This is the nose of a robotic mower, the part that meets trees and walls: 11.8 kg at 0.55 m/s, or 1.8 J, with about 180 N on average over the shell's float, which is 10 mm fore, aft and to each side. Coordinates start on the ground under the mower's middle, with the nose toward -y. It wraps the nose where the shell's skirt, which follows a given curve through (0, -320), is cut away: below a ledge at z = 131 and back to about y = -150 at the sides. The skirt offers bosses for 4.2 mm thread-forming screws, driven from below, at (±128, -274) and (±190, -228) near z = 130 and at (±242, -143) at z = 59.5. A dock's tongue must find its way in to two contacts on the chassis, 56 mm apart at y = -284, z = 86 to 116; the skirt closes the opening above z = 124. Castors swing within 73 mm of (±140, -195), up to z = 103, and reach 70 mm at the height of the hem. Sun, rain, 15,000 a year.

Whatever the mower hits should touch this part first, so its face stands about 8 mm proud of the skirt at the nose and fades out toward the sides. The foot is chamfered inward under a crease at z = 69, where a wall makes contact.

That crease lies some 60 mm under the four upper screws, so a knock tries to fold the face in and splay the ends. A 3.5 mm flange along the hem stiffens it; its inner edge keeps clear of the castors, by 6 mm when a knock takes up the float straight back. When the knock pushes the shell sideways as well, 1 mm is left, and a hem that gives further can brush a wheel turned that way. A tab at each end laps inside the skirt and takes the last two screws.

The opening for the dock is a funnel, wider at the top, with a floor that rises inward and a 3 mm lining. It corrects a crooked approach only if the dock fills it: where it ends it is still about 134 mm wide at the floor, so a tongue that merely fits between the contacts could pass 39 mm off centre. The dock needs shoulders of nearly that width, which enter the funnel before the tongue reaches the contacts. Even then they centre only the shell: its float can leave the contacts 10 mm to one side of the tongue. So the tongue must be free to shift sideways at least that far, and taper to a tip that still enters between the contacts from there.

ASA keeps its colour and toughness in the sun. The wall is 3 mm, with rounded inside corners. All six screws go in from below, so none shows.

CAD program (CadQuery, mm):

```python
"""Bumper."""

import math
import cadquery as cq

DRAFT = 1.0
SHUT_OFF = 4.0  # lean of the edges at which one half of a mould shuts on the other
WALL = 3.0
CORNER, ROOT = WALL / 2, WALL / 4  # radii of the mouldings' inside corners: between walls, and at the roots of ribs and bosses
SKIRT = [
    (0, -321, 0, -318, 145, 0, -292, 9, 0),
    (65, -318, 65, -314, 145, 70, -287, 9, 0),
    (131, -304, 129, -297, 145, 126, -268, 9, 0),
    (194, -276, 188, -264, 145, 173, -239, 9, 0),
    (238, -226, 225, -209, 152, 202, -190, 9, 1),
    (252, -146, 234, -127, 162, 211, -122, 8, 4),
    (256, -68, 235, -52, 168, 213, -54, 8, 6),
    (258, -16, 236, -4, 167, 217, -16, 7, 7),
    (260, 14, 240, 24, 162, 227, 12, 7, 7),
    (262, 38, 251, 46, 148, 233, 35, 4, 0),
    (264, 68, 248, 70, 172, 232, 62, 3, 0),
    (266, 108, 243, 112, 201, 225, 104, 3, 0),
    (267, 152, 244, 164, 207, 223, 158, 3, 0),
    (265, 196, 249, 212, 184, 224, 208, 3, 0),
    (260, 237, 252, 241, 139, 226, 241, 5, 0),
    (245, 274, 240, 271, 122, 216, 264, 14, 0),
    (200, 307, 197, 303, 130, 183, 291, 18, 0),
    (132, 325, 130, 321, 140, 126, 311, 18, 0),
    (63, 327, 63, 324, 147, 62, 317, 18, 0),
    (0, 326, 0, 323, 150, 0, 318, 18, 0),
]
HEM_Z = 53
FOOT_Z = 74
LEDGE_Z, LEDGE_FALL, CHIN_Z, CHIN = 131, 4, 69, 9
BUMPER_OUT = [(0, 7.5), (1, 7.5), (2, 8), (3, 6), (3.9, 0.5), (4.5, 0), (6, 0)]
BUMPER_END = [(-147, HEM_Z - 8), (-156, FOOT_Z), (-184, LEDGE_Z - 5), (-191, LEDGE_Z)]
MOUTH_Z = 85
MOUTH_HALF = 68
MOUTH_SLOPE = 0.9
BUMPER_SCREWS = [(128, -274), (190, -228)]
END_SCREW, END_TAB = (242, -143, 59.5), [(235, -215), (247.4, -215), (246.6, -137), (236.5, -137)]  # at the tab's top; the tab's plan
HEM_FLANGE, HEM_FLANGE_T = [(0, -298), (70, -295), (130, -288), (170, -275.5), (200, -257), (228, -227)], 3.5  # its inner edge keeps clear of the castors and runs out in the wall
PAD_CORNER = 3


def both(spots):
    """Each spot on the left and on the right."""
    return [(side * s[0], *s[1:]) for s in spots for side in (1, -1)]


def lean(height, draft=DRAFT):
    return abs(height) * math.tan(math.radians(draft))


def rod(d, z0, z1, at=(0, 0)):
    return cq.Solid.makeCylinder(d / 2, z1 - z0, cq.Vector(at[0], at[1], z0))


def outline(corners, radius):
    """A polygon with round corners."""
    points, wire = [cq.Vector(*c) for c in corners], []
    for a, b, c in zip(points[-1:] + points, points, points[1:] + points[:1]):
        u, v = (b - a).normalized(), (c - b).normalized()
        back = radius * math.tan(math.acos(u.dot(v)) / 2)
        wire.append((b - u * back, b + v * back, u))
    edges = []
    for (start, end, way), (following, _, _) in zip(wire, wire[1:] + wire[:1]):
        edges += [cq.Edge.makeTangentArc(start, way, end), cq.Edge.makeLine(end, following)]
    return cq.Wire.assembleEdges(edges)


def block(corners, z0, z1):
    """The upright prism of a plan (x, y)."""
    return cq.Workplane("XY", origin=(0, 0, z0)).polyline(corners).close().extrude(z1 - z0)


def across(profile, x0=-300, x1=300):
    """The prism along x of a side profile (y, z)."""
    return cq.Workplane("YZ", origin=(x0, 0, 0)).polyline(profile).close().extrude(x1 - x0)


def creases(part, where):
    """The sharp outside edges of a part; where(x, y, z) chooses among them by their middles."""
    found, faces = [], [(face, face.Edges()) for face in part.Faces()]
    for edge in part.Edges():
        middle = edge.positionAt(0.5)
        if edge.Length() > 0.01 and where(*middle.toTuple()):
            sides = [face for face, edges in faces if any(edge.isSame(e) for e in edges)]
            if len(sides) == 2:
                first, second = (face.normalAt(middle) for face in sides)
                # just off an outside edge, a step out of one face and into the other leaves the part
                if first.getAngle(second) > math.radians(30) and not part.isInside(middle + (first - second) * 0.01):
                    found.append(edge)
    return found


def softened(body, radius, where):
    """The body with its outside edges rounded."""
    return body.fillet(radius, creases(body, where))


def fair(rows):
    """The natural cubic spline through rows (t, value), as a function."""
    t, v = zip(*rows)
    h, bend = [b - a for a, b in zip(t, t[1:])], [0.0] * len(t)
    for _ in range(40):
        for i in range(1, len(t) - 1):
            bend[i] = (3 * ((v[i + 1] - v[i]) / h[i] - (v[i] - v[i - 1]) / h[i - 1]) - (h[i - 1] * bend[i - 1] + h[i] * bend[i + 1]) / 2) / (h[i - 1] + h[i])

    def value(s):
        i = min(max(sum(a <= s for a in t) - 1, 0), len(h) - 1)
        b = (s - t[i]) / h[i]
        return (1 - b) * v[i] + b * v[i + 1] + (((1 - b) ** 3 - 1 + b) * bend[i] + (b**3 - b) * bend[i + 1]) * h[i] ** 2 / 6

    return value


bumper_out = fair(BUMPER_OUT)
UP = cq.Vector(0, 0, 1)
TAIL = len(SKIRT) - 1


def station(u):
    """The skirt at u, from 0 at the nose to TAIL: foot and knee."""
    i = math.floor(u)
    t = u - i
    weights = ((1 - t) ** 3, 3 * t**3 - 6 * t * t + 4, -3 * t**3 + 3 * t * t + 3 * t + 1, t**3)
    poles = [[v * (-1 if k in (0, 2) and not 0 <= j <= TAIL else 1) for k, v in enumerate(SKIRT[min(abs(j), 2 * TAIL - j)][:5])] for j in range(i - 1, i + 3)]
    s = [sum(w * p[k] for w, p in zip(weights, poles)) / 6 for k in range(5)]
    return cq.Vector(s[0], s[1], FOOT_Z), cq.Vector(*s[2:5])


def outward(u, step=0.25):
    """The level normal of the foot."""
    return (station(u + step)[0] - station(u - step)[0]).cross(UP).normalized()


def ring(points):
    """The closed curve through the right half's points, from nose to tail, and their mirror images."""
    points = [cq.Vector(0, points[0].y, points[0].z), *points[1:-1], cq.Vector(0, points[-1].y, points[-1].z)]
    ways = [cq.Vector(points[1].x, 0, 0), cq.Vector(-points[-2].x, 0, 0)]
    right = cq.Edge.makeSpline(points, tangents=ways, parameters=list(range(len(points))), scale=False)
    left = cq.Edge.makeSpline([cq.Vector(-p.x, p.y, p.z) for p in points[::-1]], tangents=ways[::-1], parameters=list(range(len(points))), scale=False)
    return cq.Wire.assembleEdges([right, left])


def ledge_z(y):
    return LEDGE_Z + lean(1) * (y + 190)


def mouth(grow=0.0):
    """The funnel through the bumper."""
    def section(y, flare):
        z, half = MOUTH_Z - flare - grow, MOUTH_HALF + 0.9 * flare + 0.42 * grow
        wide = half + MOUTH_SLOPE * (160 - z)
        return outline([(-half, y, z), (half, y, z), (wide, y, 160), (-wide, y, 160)], 12 + grow)
    return cq.Solid.makeLoft([section(-340, 14), section(-285, -13)], True)


def bumper_hem(y):
    return HEM_Z - lean(1) * (y + 150)


def bumper_body(depth):
    """The bumper before its ends and mouth are cut: chamfer, face and ledge."""
    rows = []
    for k in range(19):
        u = k * (0.3 + 0.003 * depth)
        foot, knee = station(u)
        out, proud = outward(u), max(bumper_out(u), 0)
        wall = lambda z: foot + (knee - foot) * ((z - FOOT_Z) / (knee.z - FOOT_Z))
        level = lambda p, z: cq.Vector(p.x, p.y, z)
        top, chin = wall(LEDGE_Z) - out * depth, foot + out * (proud - CHIN * min(proud / 6, 1) - 1.25 * depth + 0.3)
        rows.append([
            level(chin, bumper_hem(chin.y) - 0.2 * depth),
            level(foot + out * (proud + 0.4 - depth), CHIN_Z + (FOOT_Z - CHIN_Z) * min(u / 4.5, 1) ** 3 + 0.3 * depth),
            level(top + out * (0.85 * proud + 0.5), ledge_z(top.y) - LEDGE_FALL - 0.6 * depth),
            level(top - out * 0.3, ledge_z((top - out * 0.3).y) - depth),
        ])
        if depth:  # inside, a cove joins face and ledge
            _, crease, face, ledge = rows[-1]
            inner = ledge - out * (2 * CORNER)
            start, end = face + (crease - face).normalized() * (2 * CORNER), level(inner, ledge_z(inner.y) - depth)
            rows[-1][2:] = [start * (1 - t) ** 3 + face * (3 * t * (1 - t) ** 2) + ledge * (3 * t * t * (1 - t)) + end * t**3 for t in (n / 6 for n in range(7))]
    wires = []
    for line in zip(*rows):
        half = [cq.Vector(0, line[0].y, line[0].z), *line[1:]]
        arc = cq.Edge.makeSpline([cq.Vector(-p.x, p.y, p.z) for p in half[:0:-1]] + half, parameters=list(range(2 * len(half) - 1)))
        wires.append(cq.Wire.assembleEdges([arc, cq.Edge.makeLine(arc.endPoint(), arc.startPoint())]))
    if not depth:
        return cq.Solid.makeLoft(wires, True)
    lofts = [cq.Solid.makeLoft(wires[:3], True), cq.Solid.makeLoft(wires[2:])]
    sides = [face for loft in lofts for face in loft.Faces() if len(face.Edges()) == 4]  # without end caps
    ends = [cq.Face.makeFromWires(wires[0]), cq.Face.makeFromWires(wires[-1])]
    return cq.Solid.makeSolid(cq.Shell.makeShell(sides + ends)).fix()


def hem_flange():
    """The flange at the bumper's hem, and all that lies under and ahead of it."""
    x = HEM_FLANGE[-1][0]
    plan = (
        cq.Workplane("XY", origin=(0, 0, -10))
        .spline([(-x, y) for x, y in HEM_FLANGE[:0:-1]] + HEM_FLANGE)
        .lineTo(x, -340)
        .lineTo(-x, -340)
        .close()
    )
    return plan.extrude(310).intersect(across([(-340, -10), (0, -10), *[(at, bumper_hem(at) + HEM_FLANGE_T) for at in (0, -340)]])).val()


def end_tabs():
    """The tabs at the bumper's ends, which lap inside the skirt and taper toward the rear."""
    (_, at, top), (front, rear) = END_SCREW, (END_TAB[0][1], END_TAB[-1][1])
    side = [(y, top - WALL / 2 + s * (WALL / 2 + lean(1, 0.55) * (at - y))) for y, s in ((front, -1), (rear, -1), (rear, 1), (front, 1))]
    tab = block(END_TAB, HEM_Z, FOOT_Z).edges("|Z").fillet(PAD_CORNER).intersect(across(side)).val()
    return [tab, tab.mirror("YZ")]


def bumper_room():
    """All that lies behind the bumper, as the core forms it: its hollow, the edges of its shelf, flange and tabs, and its ends."""
    rim = []
    for k in range(2 * TAIL + 1):
        knee = station(k / 2)[1]
        rim.append(cq.Vector(knee.x, knee.y, 60) - outward(k / 2) * min(2 + 2.5 * max(k - 2, 0), 10))
    shelf = cq.Solid.extrudeLinear(ring(rim), [], cq.Vector(0, 0, 140))
    tabs = []
    for x, y in both(BUMPER_SCREWS):
        flare = lean(y + 337, SHUT_OFF)
        tabs.append(block([(x - 8 - flare, -330), (x + 8 + flare, -330), (x + 8, y + 7), (x - 8, y + 7)], 100, 220).val())
    behind = across([(BUMPER_END[0][0], 0), *BUMPER_END, (BUMPER_END[-1][0] - 8, LEDGE_Z + 6), (BUMPER_END[-1][0] - 8, 200), (0, 200), (0, 0)]).val()
    hollow = bumper_body(WALL).cut(mouth(WALL)).Solids()[0]
    room = softened(hollow, CORNER, lambda x, y, z: y < -286 and z > CHIN_Z + 3)
    room = room.fuse(shelf.cut(*tabs), behind).cut(hem_flange(), *end_tabs()).Solids()[0]
    at_hem = lambda x, y, z: y < BUMPER_END[1][0] and bumper_hem(y) + 1 < z < CHIN_Z - 3
    coved = softened(room, CORNER, lambda x, y, z: abs(x) < 1 and at_hem(x, y, z))
    return softened(coved, ROOT, lambda x, y, z: abs(x) > END_TAB[0][0] and at_hem(x, y, z))


BUMPER_SEATS = [(x, y, top - WALL + 0.2) for x, y, top in both([*[(x, y, ledge_z(y)) for x, y in BUMPER_SCREWS], END_SCREW])]


def bumper_holes(z0=HEM_Z):
    """Screw holes in the tabs, with level seats for the heads."""
    return [rod(9, z0, z, (x, y)).fuse(rod(4.6, z, z + 2 * WALL, (x, y))) for x, y, z in BUMPER_SEATS]


def make_bumper():
    body = bumper_body(0).cut(mouth())
    return cq.Workplane(obj=body.cut(bumper_room()).cut(*bumper_holes()))


result = make_bumper()
```
